A grinding machine of 3500 kg stands on six feet under its base plate, and this part is the foot at each of the four corners. The base's 24 mm anchor holes lie 50 mm in from the side edges, 52 mm from the front edge and 60 mm from the rear edge, and one part has to serve all four corners. The base's underside stands 15 mm above the workshop floor, the middle foot on each side begins at least 285 mm from the corner, and on an uneven floor two diagonal corners may carry the whole machine; we need 160 pieces a year.

Two diagonal feet under 3500 kg carry 3500 x 9.81 / 2 = 17.2 kN each. A pad of 150 x 195 mm, less its hole, spreads that to 17 200 / 28 300 = 0.6 N/mm², which a concrete floor bears easily.

I cut it by laser from 15 mm S235, the height that the base needs, and weld it under the base plate. The column is then relieved and painted as one.

The hole has to suit two anchor positions. I put it 50 mm from the side and 56 mm from the end, midway between 52 and 60. It is then 4 mm off either anchor hole, and at 34 mm diameter it still clears the 24 mm hole by 17 - 12 - 4 = 1 mm. The pad is flat and alike on both faces, so turning it over makes a left one into a right one.

The model, in OpenSCAD:

```openscad
// Corner pad. From the base's corner; its hole is wide enough for the front and the rear anchor.

$fn = 96;

BASE_X = 555;
PAD_T = 15;
PAD_W = 150;
CORNER_PAD = 195;
ANCHOR_D = 24;
ANCHOR_X = 505;
eps = 0.01;

difference() {
    translate([-PAD_W, 0, -PAD_T / 2])
        cube([PAD_W, CORNER_PAD, PAD_T]);
    translate([ANCHOR_X - BASE_X, 56, 0])
        cylinder(d = ANCHOR_D + 10, h = PAD_T + 2 * eps, center = true);
}
```
